Please design the stand for a laser scanner in a serving robot. The scanner weighs 0.22 kg and has to look out through a slot, so its base must sit 67 mm above the mounting plate.

From the scanner's axis, on top of that plate:
- scanner base 60 mm square, with four M3 threads on a 48 mm square, open from below;
- a depth camera begins 32 mm ahead;
- scanner, stand and plate are lowered together out of the robot through an opening that reaches 59 mm to each side and 36 mm to the rear.

The plate is steel, 4 mm thick, and can be tapped wherever you like. The place is dry and indoors; the only loads are the jolts of door sills. Quantity: 300 a year.

The scanner needs a flat seat at a set height that can be reached from below. A hat section gives both from one strip: a top, two legs and two feet. I cut it from 2 mm steel sheet, fold it and powder coat it.

The top is 76 mm wide over the legs, so the 60 mm scanner sits fully on it. The M3 screws go up through 3.4 mm holes from inside the hat before it is set on its plate. The 72 mm between the legs leaves 12 mm from each screw's axis to the nearest leg.

The strip is 60 mm deep, like the scanner, and stops 2 mm short of the camera. The feet reach 56 mm to each side, so they pass the opening with 3 mm to spare. Each foot has two 4.5 mm holes, 36 mm apart fore and aft, for M4 screws into the plate, so the stand can't rock.

The model, in CadQuery:

```python
"""Lidar bracket."""

import cadquery as cq

CLEAR = {3: 3.4, 4: 4.5, 5: 5.5, 6: 6.6}  # clearance holes
SIDES = (1, -1)
SHELL_Z = 105
LIDAR_Y = -208
LIDAR_COLLAR = 60
LIDAR_Z, LIDAR_HOLES = 172, 48
BRACKET_T = 2
LIDAR_LEG_X = 38
BRACKET_FOOT = 18
LIDAR_FEET = [(s * (LIDAR_LEG_X + 11), LIDAR_Y + e * 18) for s in SIDES for e in (-1, 1)]


def hat(half, foot, height, t, width):
    """Folded hat standing on its two feet; half and height are outside sizes, t is also the inside bend radius."""
    right = [
        (half - t, height - t),
        (half - t, 0),
        (half + foot, 0),
        (half + foot, t),
        (half, t),
        (half, height),
    ]
    left = [(-x, z) for x, z in reversed(right)]
    body = cq.Workplane("XZ").polyline(right + left).close().extrude(width / 2, both=True)

    def bends(*levels):
        return lambda e: abs(e.Center().x) < half + t and any(abs(e.Center().z - z) < 0.01 for z in levels)

    body = body.edges("|Y").filter(bends(t, height - t)).fillet(t)
    return body.edges("|Y").filter(bends(0, height)).fillet(2 * t)


bracket = (
    hat(LIDAR_LEG_X, BRACKET_FOOT, LIDAR_Z - SHELL_Z, BRACKET_T, LIDAR_COLLAR)
    .copyWorkplane(cq.Workplane("XY"))
    .pushPoints([(x, y - LIDAR_Y) for x, y in LIDAR_FEET])
    .circle(CLEAR[4] / 2)
    .cutBlind(BRACKET_T)
    .copyWorkplane(cq.Workplane("XY"))
    .rarray(LIDAR_HOLES, LIDAR_HOLES, 2, 2)
    .circle(CLEAR[3] / 2)
    .cutBlind(LIDAR_Z)
)

result = bracket
```
